The spray disc of a crop-spraying drone throws liquid off its rim in sheets. We want a second layer on top of it that breaks those sheets again into finer, more even drops.

- The disc is 78 mm across and 2 mm thick. On it stand 24 radial vanes, from 26 to 38 mm radius and 4 mm high. The new part sits on their tops.
- Three bosses, level with the vanes, each in line with one of them and on a 62 mm circle, take 2.2 mm tapping screws.
- Liquid arrives from above by an 8 mm pipe, whose tip reaches out to 22 mm from the axis just above the vanes' level. From there the pipe climbs outward at 40° to the disc. Keep 1 mm clear of it.
- Speed: up to 14,000 rpm, so it must run in balance.
- Farm chemicals and fine grit.
- 40,000 a year.

At 14,000 rpm the rim moves at 62 m/s, and the hoop stress in a plastic ring is about density x speed² = 1,410 x 62² = 5.4 MPa. Acetal carries that easily, takes up little water and moulds accurately, which helps the balance.

The part is a flat ring 1.6 mm thick that closes the vane channels from above. Its bore is 50 mm, so the pipe can feed the disc inside it and still clears the ring by about 2 mm. Outside it reaches 84 mm, 3 mm past the disc's edge.

From that overhang 24 teeth hang down 5 mm, just outside the disc's rim. Each is 3.2 mm wide, more than a vane, and stands in line with one. The spinning vanes gather the liquid on their pushing faces, and seen from the disc it leaves their tips almost straight outward, so it runs into the teeth. Teeth in the middle of the channels, 7.5° further round, would miss it by about 3 mm. Three 2.5 mm holes take the screws. Teeth and holes are evenly spaced, so the ring alone is in balance. On the disc it is not: nothing centres it, and the play in the holes lets the 8.7 g ring sit 0.15 mm off the axis. That is an unbalance of 1.3 g mm, which pulls with 2.8 N at full speed. So disc and ring are balanced as one after they are screwed together, to 0.2 g mm, by paring the ring's edge, and are replaced as one. That leaves a pull of 0.4 N.

CAD program (FreeCAD, mm):

```python
"""Disc ring. The upper layer: its teeth break the sheet from the vanes a second time.

Z points up along the disc's axis, from 214 above the disc's underside: the ring's underside, on the vanes, is at -208.
"""

import FreeCAD as App
import Part
from FreeCAD import Vector
from math import cos, radians, sin, tan

DISC_DROP = 214
DISC_D, DISC_VANES = 78, 24
CENTRE = Vector(0, 0, 0)
X_AXIS, Z_AXIS = Vector(1, 0, 0), Vector(0, 0, 1)


def ring_of(count, pcd, start=0):
    return [(pcd / 2 * cos(radians(start + 360 * k / count)), pcd / 2 * sin(radians(start + 360 * k / count))) for k in range(count)]


def tooth(x0, x1, y0, y1, z0, z1, draft):
    """A block from z0 down to z1 that narrows by its draft."""
    by = (z0 - z1) * tan(radians(draft))
    # a wedge narrows along y, so it is drawn lying down and turned to point along -z
    wedge = Part.makeWedge(x0, -z0, y0, y0 + by, x0 + by, x1, -z1, y1, y1 - by, x1 - by)
    return wedge.rotated(CENTRE, X_AXIS, -90)


def around(count, shape):
    """A shape repeated round the z axis."""
    return [shape.rotated(CENTRE, Z_AXIS, 360 * k / count) for k in range(count)]


DISC_SEAT = 6 - DISC_DROP
DISC_SCREWS = ring_of(3, 62)

r = DISC_D / 2
seat = Vector(0, 0, DISC_SEAT)
ring = Part.makeCone(r + 3, r + 2.6, 1.6, seat).cut(Part.makeCone(25, 25.2, 1.6, seat))

teeth = around(DISC_VANES, tooth(r + 0.8, r + 2.6, -1.6, 1.6, DISC_SEAT, DISC_SEAT - 5, 2))  # in line with the vanes, whose tips the liquid leaves
ring = ring.multiFuse(teeth).removeSplitter()

for x, y in DISC_SCREWS:
    ring = ring.cut(Part.makeCylinder(2.5 / 2, 2, Vector(x, y, DISC_SEAT)))  # with play, so the ring is balanced on its disc

result = ring
Part.show(result)
```
